On top of a small indoor robot, this plate carries an arm, two camera frames and 23 N of loose equipment; 60 are needed a year. From the robot's centre (x left, y rearward, mm), it rests on M3 posts at (±139, −60, 8 and 76), under 25 mm rails that run along x ±139 from y −103 to 108, and takes the arm's foot on M4 bolts at x −72 and 16, y −75 and −42, with up to 4 N m from the arm. The arm's shoulder axis lies at y −67, 21 mm above the plate, and its two 2 mm cheeks at x ±27, 25 mm wide and 55 mm long, must swing to 18 degrees below level toward the front; servo leads rise near (−45, −24) and USB plugs of 16 by 8 mm near (±112, −88).

The awkward neighbour is the arm. At 18 degrees down, a cheek's lower corner sits 55 × sin 18° + 12.5 × cos 18° = 29 mm below the axis, which is 8 mm below the plate's top. So two slots run in from the front edge, 8 mm wide for 3 mm of air each side, ending at y −85; the cheek enters the plate's level only ahead of y −91.

The plate is 5 mm ABS, routed in one setting: 304 by 228 mm, so that it reaches just past the rails' outer faces at x ±151.5. Post holes are 3.4 mm and arm bolt holes 4.5 mm. Three 20 mm holes pass the leads; a USB plug's diagonal is 18 mm.

The price of plastic is some give: 23 N in mid-span sags it by 23 × 278³ / (48 × 2,200 × 2,375) = 2 mm. I accept that for a load that just lies there.

The model, in build123d:

```python
"""Top deck."""

from functools import cache
from build123d import *

CLEAR_M3 = 3.4
CLEAR_M4 = 4.5
SHEET = 2
DECK, DECK_W, DECK_L, DECK_Y, DECK_R = 5, 304, 228, 8, 10
DECK_POST_X, DECK_POST_PITCH = 139, 68
TOP_WIRE_HOLE = 20
TOP_WIRE_HOLES = [(-45, -24), (-112, -88), (112, -88)]
CHEEK_SLOT_W = 8
DECK_SLOT_END = -22
FOOT_BOLTS = [(x, y) for x in (-72, 16) for y in (-8, 25)]
SHOULDER_Y = -67
U_INSIDE = 52
CHEEK_X = (U_INSIDE + SHEET) / 2
SIDES = (1, -1)
DECK_POST_Y = [DECK_Y + k * DECK_POST_PITCH for k in (-1, 0, 1)]
DECK_POSTS = [(s * DECK_POST_X, y) for s in SIDES for y in DECK_POST_Y]


@cache
def make_top_deck():
    with BuildPart() as deck:
        with BuildSketch():
            with Locations((0, DECK_Y)):
                RectangleRounded(DECK_W, DECK_L, DECK_R)
            with Locations(*DECK_POSTS):
                Circle(CLEAR_M3 / 2, mode=Mode.SUBTRACT)
            with Locations(*((x, SHOULDER_Y + y) for x, y in FOOT_BOLTS)):
                Circle(CLEAR_M4 / 2, mode=Mode.SUBTRACT)
            with Locations(*TOP_WIRE_HOLES):
                Circle(TOP_WIRE_HOLE / 2, mode=Mode.SUBTRACT)
            for x in (CHEEK_X, -CHEEK_X):
                SlotCenterPoint((x, DECK_Y - DECK_L / 2), (x, SHOULDER_Y + DECK_SLOT_END), CHEEK_SLOT_W, mode=Mode.SUBTRACT)
        extrude(amount=DECK)
    return deck.part


result = make_top_deck()
```
